A fan rotor turns at 12,000 rpm in two ball bearings of 3 mm bore whose outer end faces are 23.2 mm apart, and this part joins them to a plastic hub that is moulded round its end. With z 0 at the outer face of the bearing away from the hub, a DIN 6799 clip of size 2.3, 0.6 mm thick, must bear on that face against a 3 N preload, a label closes the space 2.5 mm below it, and the hub's plastic reaches from z 26.7 to 33.2. The inner rings must slide on under the preload alone, and 200,000 are needed a year.

Bearing fit and wear decide the material: hardened 420 stainless, ground to 2.99 mm h5, so that the 3 mm inner rings slide on and the small preload can set them.

The clip's groove is 2.3 mm in diameter and 0.65 mm wide, with its upper edge level with the bearing's face. Below it 1.05 mm of shaft remains to back the clip, and the end stays 0.8 mm clear of the label. A 0.3 mm chamfer there leads the shaft into the bearings.

At the other end the last 3.5 mm is reduced to 2.6 mm for a knurl that the hub's plastic grips. The knurl lies below the ground diameter, so the shaft can pass straight through a centreless grinder. With 1 mm of the journal it sits 4.5 mm deep in the hub. The whole length is 32.9 mm, which leaves 2 mm of plastic over the end.

The model, in CadQuery:

```python
"""Shaft. z = 0 is its clip end, 1.7 below the bearing's outer face. TUBE_Z (that face) and SHAFT_Z (that end)
are heights above the fan's outlet face. The knurl is drawn as a plain cylinder."""

import cadquery as cq

TUBE_Z = 2.8
LEAD_IN = 0.3
SHAFT_D, SHAFT_Z, SHAFT_L, KNURL_D, KNURL_L = 2.99, 1.1, 32.9, 2.6, 3.5
GROOVE_D = 2.3
GROOVE_W = 0.65

groove_z = TUBE_Z - SHAFT_Z - GROOVE_W
groove = (
    cq.Workplane("XY", origin=(0, 0, groove_z))
    .circle(SHAFT_D)
    .circle(GROOVE_D / 2)
    .extrude(GROOVE_W)
)

shaft = (
    cq.Workplane("XY")
    .circle(SHAFT_D / 2)
    .extrude(SHAFT_L - KNURL_L)
    .faces(">Z")
    .workplane()
    .circle(KNURL_D / 2)
    .extrude(KNURL_L)
    .faces("<Z")
    .edges()
    .chamfer(LEAD_IN)
    .cut(groove)
)

result = shaft
```
